Grippers bolt to the end of a small robot arm with two M3 screws, opposite each other on a 24 mm circle. The piece they bolt to hangs below a driven disc of 30.5 mm diameter, on two more M3 screws on the same circle, at right angles to the first pair, with 4 mm lock nuts between the two. The heads of these screws, 5.5 mm across, stand 3 mm below the mounting face. An M2 screw in the middle, with a 4 mm head, holds the driven disc to its servo; it goes in from below, after the two pieces are joined. A gripper and its load weigh 100 g, centred up to 12 mm below the mounting face; if the gripper is blocked, the wrist can put 0.2 N m on it. Schools change grippers often. One per arm makes 1,000 a year.

A separate flange lets the gripper's screws be fitted with nuts, away from the servo's horn, and it can be replaced alone when worn.

The load is light: 0.2 N m across the 24 mm circle is 0.2 / 0.024 = 8.3 N at each screw of a pair. A 2 mm disc of 6061-T6, cut by laser with no further machining, is ample.

Four 3.2 mm holes at 90 degrees serve both pairs of screws, so the disc fits either way round and either way up. There are no threads in it to strip; nuts take the wear of frequent changes. Its diameter matches the driven disc at 30.5 mm, which leaves 1.65 mm of metal outside each hole. The 6 mm hole in the middle lets the servo's screw and its driver through. A gripper's base must fit between the heads of the other two screws, which are 24 - 5.5 = 18.5 mm apart, or have holes for them.

The part in FreeCAD (millimetres):

```python
"""Tool disc."""

import math

import FreeCAD as App
import Part
from FreeCAD import Vector

SHEET = 2
M2, M25, M3, M4 = 2, 2.5, 3, 4  # thread diameters
FREE = {M2: 2.2, M25: 2.7, M3: 3.2, M4: 4.3}  # clearance holes
TOOL_D = 30.5
TOOL_CIRCLE = 24
TOOL_BORE = 6


def step(origin, angle, along, across=0):
    """The point that lies along and across a line through origin at that angle."""
    c, s = math.cos(math.radians(angle)), math.sin(math.radians(angle))
    return (origin[0] + along * c - across * s, origin[1] + along * s + across * c)


def ring_of(diameter, count, start=0, centre=(0, 0)):
    return [step(centre, start + 360 * k / count, diameter / 2) for k in range(count)]


O = (0, 0)
TOOL_HOLES = ring_of(TOOL_CIRCLE, 4)


def holes(points, diameter):
    return [Part.makeCylinder(diameter / 2, SHEET + 2, Vector(x, y, -1)) for x, y in points]


disc = Part.makeCylinder(TOOL_D / 2, SHEET)
disc = disc.cut(holes([O], TOOL_BORE) + holes(TOOL_HOLES, FREE[M3]))

result = disc
Part.show(result)
```
